Job: turn a servo's output shaft, and end its travel. Heights run back from the rear face of the shaft's front bearing, whose inner ring is 4.75 mm across and mustn't rub anywhere else.

The shaft's seat, 0 to 3.3 mm, is 3.61 mm round with three flats, each 1.405 mm from the axis. In the middle of the travel, the side without a flat faces the pinion. The gear is pushed on from behind, toward the bearing.

A 10-tooth pinion drives it: module 0.3, 25°, shift +0.5, 4.95 mm away, from 0.05 to 3.45 mm. Backlash is 0.01 mm, shared. Another wheel passes at 3.45 mm.

Travel is 60° each way from the middle. At 70° the gear must hit a fixed finger opposite the pinion. The finger starts 3.05 mm from the axis, where it is 2.8 mm wide, widens to 3.63 mm at a radius of 3.6 mm, and begins at height 0.7 mm. The room's radius is 3.68 mm. Stall torque is 0.883 N·m. 5,000 a year, greased.

Stall torque puts 0.883 / 0.00345 = 256 N on the teeth, the highest in the train, so the face takes nearly all the height: 3.2 mm. The steel is 16MnCr5, case-hardened.

The 4.95 mm centre distance gives 33 teeth in all, so this gear would have 23. Only 11 stay. They reach 78° to each side, enough to keep the pinion in mesh at 70°; nine would reach only 63°. The rest of the rim is cut back to a radius of 2.9 mm, which clears the finger by 0.15 mm, and the last tooth on each side becomes the stop.

The hole has three flats for the torque and round corners that centre it, 0.01 mm tighter than the shaft. The fourth side is round, so the gear fits one way only. A bevel at the front end leads it on.

A 4.6 mm collar, 0.1 mm high, meets the bearing's inner ring and nothing else. The blank is turned, milled to a sector, broached and then hobbed.

The part in CadQuery (millimetres):

```python
"""Output gear. Z = 0 is the front face of its teeth, 0.1 mm behind the bearing's rear face, and Z points forward.

The depths in Gear and Bearing run back from the servo's front face, 2.5 mm ahead of the bearing's rear face.
"""

import math
import cadquery as cq


class Gear:
    def __init__(self, module, angle, teeth, shift, depth, wide, stub, thin):
        self.module, self.angle, self.teeth, self.shift = module, angle, teeth, shift
        self.depth, self.wide, self.stub, self.thin = depth, wide, stub, thin


class Bearing:
    def __init__(self, bore, outside, wide, depth):
        self.bore, self.outside, self.wide, self.depth = bore, outside, wide, depth


HOBBED = 0.005
OUTPUT_GEAR = Gear(0.3, 25, 23, -0.5, 2.6, 3.2, 0, HOBBED)
UPPER_BEARING = Bearing(4, 7, 2, 0.5)
SQUARE, SQUARE_CORNERS, SQUARE_MOUTH_D = 2.8, 3.6, 3.2
COLLAR_D = 4.6
SQUARE_TOP = UPPER_BEARING.depth + UPPER_BEARING.wide
SECTOR_TEETH = 11
LAST_TOOTH = (SECTOR_TEETH - 1) / 2 * 360 / OUTPUT_GEAR.teeth
CUT_BACK_R = 2.9
CUT_BACK_WIDE = 1.5
CUT_BACK_OFF = 15.5


def polar(r, angle):
    return r * math.cos(math.radians(angle)), r * math.sin(math.radians(angle))


def mouth(x, d, size, depth, way, y=0):
    """The lead-in of a round hole that begins at Z = -depth and runs back (way 1) or forward (-1)."""
    return cq.Solid.makeCone(d / 2 + size, d / 2, size, cq.Vector(x, y, -depth), cq.Vector(0, 0, -way))


def tip_r(g):
    return g.module * (g.teeth / 2 + 1 + g.shift) - g.stub


def root_r(g):
    return g.module * (g.teeth / 2 - 1.25 + g.shift)


def base_r(g):
    return g.module * g.teeth / 2 * math.cos(math.radians(g.angle))


def half_tooth(g, r):
    """Half of the angle that an involute tooth takes at radius r."""
    rack, here = math.radians(g.angle), math.acos(min(base_r(g) / r, 1))
    thick = g.module * (math.pi / 2 + 2 * g.shift * math.tan(rack)) - g.thin
    return math.degrees(thick / (g.module * g.teeth) + math.tan(rack) - rack - math.tan(here) + here)


def foot_r(g):
    """The radius at which the flank runs smoothly into a round root."""
    low, high = root_r(g), root_r(g) + g.module
    while high - low > 1e-6:
        r = (low + high) / 2
        gap = math.radians(180 / g.teeth - half_tooth(g, r))
        slope = gap + math.acos(min(base_r(g) / r, 1))
        floor = r * math.cos(gap) - r * math.sin(gap) * (1 - math.sin(slope)) / math.cos(slope)
        low, high = (r, high) if floor < root_r(g) else (low, r)
    return low


def teeth_outline(g):
    """Involute teeth with a round root; a flank is one arc on fine wheels, and two on the others."""
    top, foot, pitch, steps = tip_r(g), foot_r(g), 360 / g.teeth, 2 if g.teeth > 30 else 4
    radii = [foot + (top - foot) * (k / steps) ** 1.2 for k in range(steps + 1)]
    outline = cq.Workplane("XY").moveTo(*polar(foot, -half_tooth(g, foot)))
    for at in (k * pitch for k in range(g.teeth)):
        rising, falling = ([polar(r, at + side * half_tooth(g, r)) for r in radii] for side in (-1, 1))
        for k in range(0, steps, 2):
            outline = outline.threePointArc(rising[k + 1], rising[k + 2])
        outline = outline.threePointArc(polar(top, at), falling[-1])
        for k in range(steps, 0, -2):
            outline = outline.threePointArc(falling[k - 1], falling[k - 2])
        outline = outline.threePointArc(
            polar(root_r(g), at + pitch / 2), polar(foot, at + pitch - half_tooth(g, foot))
        )
    return outline.close()


def square_hole(wide, corners=SQUARE_CORNERS, flats=SQUARE):
    """The gear's seat on the shaft: three flats for the torque and round corners that centre it. The fourth side stays round, so it fits one way."""
    flat_sides = (
        cq.Workplane("XY")
        .box(2 * corners, flats, 2 * wide, centered=(False, True, True))
        .translate((-flats / 2, 0, 0))
    )
    return cq.Workplane("XY").circle(corners / 2).extrude(wide, both=True).intersect(flat_sides)


def cut_back_outline():
    """What is milled off the output gear's rim, from the gap beside one last tooth round to the other."""
    start = LAST_TOOTH + CUT_BACK_OFF
    inner, outer = CUT_BACK_R, CUT_BACK_R + CUT_BACK_WIDE
    x, y = polar((inner + outer) / 2, start)
    dx, dy = polar(CUT_BACK_WIDE / 2, start - 90)
    return (
        cq.Workplane("XY")
        .moveTo(*polar(inner, start))
        .threePointArc((-inner, 0), polar(inner, -start))
        .threePointArc((x + dx, -y - dy), polar(outer, -start))
        .threePointArc((-outer, 0), polar(outer, start))
        .threePointArc((x + dx, y + dy), polar(inner, start))
        .close()
    )


g, collar = OUTPUT_GEAR, OUTPUT_GEAR.depth - SQUARE_TOP
result = (
    teeth_outline(g)
    .extrude(-g.wide)
    .cut(cut_back_outline().extrude(g.wide, both=True))
    .union(cq.Workplane("XY").circle(COLLAR_D / 2).extrude(collar))
    .cut(square_hole(g.wide))
    .cut(cq.Workplane(obj=mouth(0, SQUARE, (SQUARE_MOUTH_D - SQUARE) / 2, -collar, 1)))
)
```
